- Links a robot thumb to the palm: it swings 75° about an upright pin and carries the thumb's bending joint.
- Origin: on the swing axis, level with the bending joint. X outward, Y up, Z to the front.
- Swing pin: 3 mm, between lugs at Y −3.05 and 9.85. Bushes: 4 mm seats, 1.9 mm long, flanges 0.3 mm.
- Bending joint: at X 11, along Z, same bushes; the thumb leaves 9.1 mm across.
- Bend drive: eye 12 mm across, 4 mm wide, on a 3 mm pin at (9.7, 7.6); pulls up to 147 N.
- Coupling link: 2.5 mm pin at (19.9, −2.5), ahead of the front face.
- Swing drive: 5 mm rod at Y 2.5 whose eye turns on a 3 mm pin, parallel to Y, at X −4.05, Z −5.1; pushes 78 N.
- 1,000 a year, indoors.

Five pins in two directions must hold their places in a small block, so it is milled from 7075 and its holes are reamed. It is black anodised, with the bores masked.

The body is 12.2 mm high, which with two flanges leaves 0.05 mm at each lug. Across the bending joint it is 8.4 mm wide.

From X 3.4 outward the arm is a fork with a gap of 4.3 mm. The drive's eye reaches in to X 3.7 and turns freely there. The two cheeks are 2.05 mm thick, which suits the 1.9 mm bushes. At the eye's pin they carry 147 / (2 × 2.05 × 3) = 12 MPa.

Behind the swing axis a lug forms the crank. Its slot is 5.4 mm wide, because the 5 mm rod itself comes in close to the pin. The lower jaw is reamed for the crank screw's journal, and the upper one, 4.3 mm thick, is tapped M2. The front corner of the hub is rounded to 4 mm.

The model, in FreeCAD:

```python
"""Swing bracket."""

import math
import FreeCAD as App
import Part
from FreeCAD import Vector

PIVOT_D = 3
LINK_PIN_D = 2.5
PRESS = -0.01
SLIP = 0.01
BUSH_D = 4
M2 = 2
LEAD_IN = 0.3
ROOT_R = 11
ROOT_ANGLE = 52
THUMB_EYE, COUPLING_ROOT = (5.2, 5.7), (3.5, -8.5)  # from the bending joint, in axes turned by ROOT_ANGLE
SWING_W, SWING_BODY, SWING_LEVEL, SWING_SLOT = 8.4, (-2.7, 9.5), 2.5, 5.4
SWING_CRANK, SWING_LUG, HUB_ROUND, LUG_ROUND = (-4.05, -5.1), (-6.8, -1.3, -7.8, -2.2), 4, 3
SWING_FORK, SWING_FORK_FLOOR, EYE_CHEEK = 4.3, 3.4, 5.3


def turned(p, degrees):
    c, s = math.cos(math.radians(degrees)), math.sin(math.radians(degrees))
    return p[0] * c - p[1] * s, p[0] * s + p[1] * c


def plus(a, b):
    return a[0] + b[0], a[1] + b[1]


def heading(a, b):
    return math.degrees(math.atan2(b[1] - a[1], b[0] - a[0]))


def belt(circles, z=0):
    """The closed line of straights and arcs that runs round the circles."""
    ways = [heading(a, b) - math.degrees(math.asin((b[2] - a[2]) / math.dist(a[:2], b[:2]))) for a, b in zip(circles, circles[1:] + circles[:1])]
    touch = lambda c, way: Vector(*plus(c, turned((0, -c[2]), way)), z)
    edges = []
    for k, circle in enumerate(circles):
        sweep = (ways[k] - ways[k - 1]) % 360 - 360 * (circle[2] < 0)
        edges.append(Part.Arc(*(touch(circle, ways[k - 1] + sweep * f) for f in (0, 0.5, 1))).toShape())
        edges.append(Part.LineSegment(touch(circle, ways[k]), touch(circles[(k + 1) % len(circles)], ways[k])).toShape())
    return Part.Wire(edges)


def bore(at, d, z0, z1):
    return Part.makeCylinder(d / 2, z1 - z0, Vector(*at, z0))


def spun(points):
    """A solid of revolution about Z, from points (r, z)."""
    outline = Part.makePolygon([Vector(r, 0, z) for r, z in points + points[:1]])
    return Part.Face(outline).revolve(Vector(0, 0, 0), Vector(0, 0, 1), 360)


def seat(at, d, z0, z1):
    """A reamed hole from z0 up to z1, with a lead-in at each mouth."""
    r = d / 2
    mouth = r + LEAD_IN
    return spun([(0, z0 - 0.5), (mouth + 0.5, z0 - 0.5), (r, z0 + LEAD_IN), (r, z1 - LEAD_IN), (mouth + 0.5, z1 + 0.5), (0, z1 + 0.5)]).translated(Vector(*at, 0))


def upright(shape):
    """The shape with its Z axis turned to Y."""
    return shape.rotated(Vector(0, 0, 0), Vector(1, 0, 0), -90)


SWING_EYE_PIN, SWING_LINK_PIN = (plus((ROOT_R, 0), turned(p, ROOT_ANGLE)) for p in (THUMB_EYE, COUPLING_ROOT))
SWING_PINS = [((ROOT_R, 0), BUSH_D), (SWING_EYE_PIN, PIVOT_D + PRESS), (SWING_LINK_PIN, LINK_PIN_D + PRESS)]
SWING_JAWS = (SWING_LEVEL - SWING_SLOT / 2, SWING_LEVEL + SWING_SLOT / 2)


def swing_circles():
    (low, high), left, (under, over) = SWING_BODY, SWING_LUG[0], SWING_JAWS
    return [(left + 0.5, low + 0.5, 0.5), (4.6, low - 6, -6), (*SWING_LINK_PIN, 2.5), (*SWING_EYE_PIN, EYE_CHEEK), (3, high + 2.6, -2.6),
            (left + 0.5, high - 0.5, 0.5), (left + 0.5, over + 0.5, 0.5), (-1.5, SWING_LEVEL, -SWING_SLOT / 2), (left + 0.5, under - 0.5, 0.5)]


left, right, back, front = SWING_LUG
half = SWING_W / 2
part = Part.Face(belt(swing_circles(), back)).extrude(Vector(0, 0, half - back))

# hub, arm and crank lug from above
corners = [(-half, half), (-half, front), (left, front), (left, back), (right, back), (right, -half), (30, -half), (30, half)]
outline = Part.makePolygon([Vector(x, -15, z) for x, z in corners + corners[:1]])
plan = Part.Face(outline).extrude(Vector(0, 30, 0))
for x, z, radius in ((-half, half, HUB_ROUND), (left, back, LUG_ROUND)):
    plan = plan.makeFillet(radius, [e for e in plan.Edges if e.CenterOfMass.distanceToPoint(Vector(x, 0, z)) < 0.01])
part = part.common(plan)

part = part.cut(Part.makeBox(30, 30, SWING_FORK, Vector(SWING_FORK_FLOOR, -15, -SWING_FORK / 2))).removeSplitter()
part = part.cut([seat(at, d, -half, half) for at, d in SWING_PINS])
crank = SWING_CRANK[0], -SWING_CRANK[1]
part = part.cut([upright(seat((0, 0), BUSH_D, *SWING_BODY)), upright(bore(crank, M2, SWING_LEVEL, 12))])
part = part.cut(upright(seat(crank, PIVOT_D + SLIP, SWING_BODY[0], SWING_LEVEL)))

result = part
Part.show(result)
```
